Our router spindle hangs nose down in dust and splashes. Its shaft turns at up to 30,000 rpm, too fast for a rubbing seal, and there is no compressed air. We need the part that closes the nose end and holds the outer bearing rings in.

Take the lower face of the bearing carrier's flange as datum. It lies 4.5 mm up inside a 68.7 mm recess in the housing. The stack of outer rings ends 2.00 mm above the datum, in the carrier's 47 mm bore, and needs a nip of 0.02 mm. Its last ring measures 40.5 mm inside and 46.96 mm outside; a 40 mm ring turns inside it. A 36 mm nut turns with the shaft, from 2 mm above the datum to 5 mm below it. The flange has six 3.4 mm holes on a 60 mm circle, over M3 threads in the housing.

Tool pull and a spring together press down with 250 N. We build 200 a year.

The cover has to keep dirt out without touching the shaft. Its 36.5 mm bore leaves 0.25 mm round the turning nut. Halfway up, a groove 2 mm wide and 44 mm across catches what gets past, and three 2.5 mm holes drain it downward through the front face.

A spigot 2.02 mm long reaches the outer rings 2.00 mm away, which gives the 0.02 mm nip. It is faced last, to suit the measured stack. At 46.96 mm outside it centres the cover in the carrier's bore and keeps the gap round the nut even; the 68.5 mm rim has more play and does not fight it. Inside, the spigot is opened to 42 mm, so it presses only on the standing ring.

The 250 N adds 250 / 6 = 42 N to each screw's clamping load, light enough for aluminium. The cover is turned from 6061-T6 bar, drilled and anodised against splashes. Counterbores 3.3 mm deep sink the 3 mm screw heads.

The model, in OpenSCAD:

```openscad
// Front cover, nose down as it hangs. z = 0 is its front face and z points up;
// the datum, the lower face of the carrier's flange, lies at z = 6.

$fn = 180;

CLEARANCE = 3.4;  // M3
FRONT_CIRCLE = 60;
FRONT_SCREWS = 6;
FRONT_OD = 47;  // 7005
SLIP = 0.04;
COVER_D = 68.5;
COVER_T = 6;
COVER_SPIGOT = 2;
COVER_SINK_D = 6.5;
COVER_SINK = 3.3;
NIP = 0.02;  // of the cover on the outer rings, set last, by facing its spigot to suit
SHOULDER_D = 42;
NUT_D = 36;
MAZE_GAP = 0.5;
// drained catch groove in the cover
CATCH_D = 44;
CATCH_W = 2;
DRAIN_D = 2.5;
DRAIN_CIRCLE = 41;
DRAINS = 3;
eps = 0.01;

function groove(land, root, middle, width) = [
    [land, middle - width / 2], [root, middle - width / 2],
    [root, middle + width / 2], [land, middle + width / 2]
];

// Each point is [diameter, z], with the chamfer of its corner as an optional third.
COVER = [
    [NUT_D + MAZE_GAP, 0, 0.3],
    [COVER_D, 0, 1.2],
    [COVER_D, COVER_T, 0.3],
    [FRONT_OD - SLIP, COVER_T],
    [FRONT_OD - SLIP, COVER_T + COVER_SPIGOT + NIP, 0.3],
    [SHOULDER_D, COVER_T + COVER_SPIGOT + NIP],
    [NUT_D + MAZE_GAP, COVER_T]
];

function radial(p) = [p[0] / 2, p[1]];

// The point at a distance from one corner towards another.
function along(corner, near, distance) =
    let (way = radial(near) - radial(corner))
    radial(corner) + way / norm(way) * distance;

// A section's points, with each chamfered corner as two.
function chamfered(section) =
    let (n = len(section))
    [
        for (i = [0 : n - 1])
            let (p = section[i])
            each len(p) < 3
                ? [radial(p)]
                : [along(p, section[(i + n - 1) % n], p[2]),
                   along(p, section[(i + 1) % n], p[2])]
    ];

module turned(section) {
    rotate_extrude()
        polygon(chamfered(section));
}

module polar(diameter, count) {
    for (i = [0 : count - 1])
        rotate([0, 0, i * 360 / count])
            translate([diameter / 2, 0, 0])
                children();
}

module counterbore_hole() {
    translate([0, 0, -eps]) {
        cylinder(d = CLEARANCE, h = COVER_T + 2 * eps);
        cylinder(d = COVER_SINK_D, h = COVER_SINK + eps);
    }
}

difference() {
    turned(COVER);
    turned(groove(NUT_D, CATCH_D, COVER_T / 2, CATCH_W));
    polar(FRONT_CIRCLE, FRONT_SCREWS)
        counterbore_hole();
    polar(DRAIN_CIRCLE, DRAINS)
        translate([0, 0, -eps])
            cylinder(d = DRAIN_D, h = COVER_T / 2 + eps);
}
```
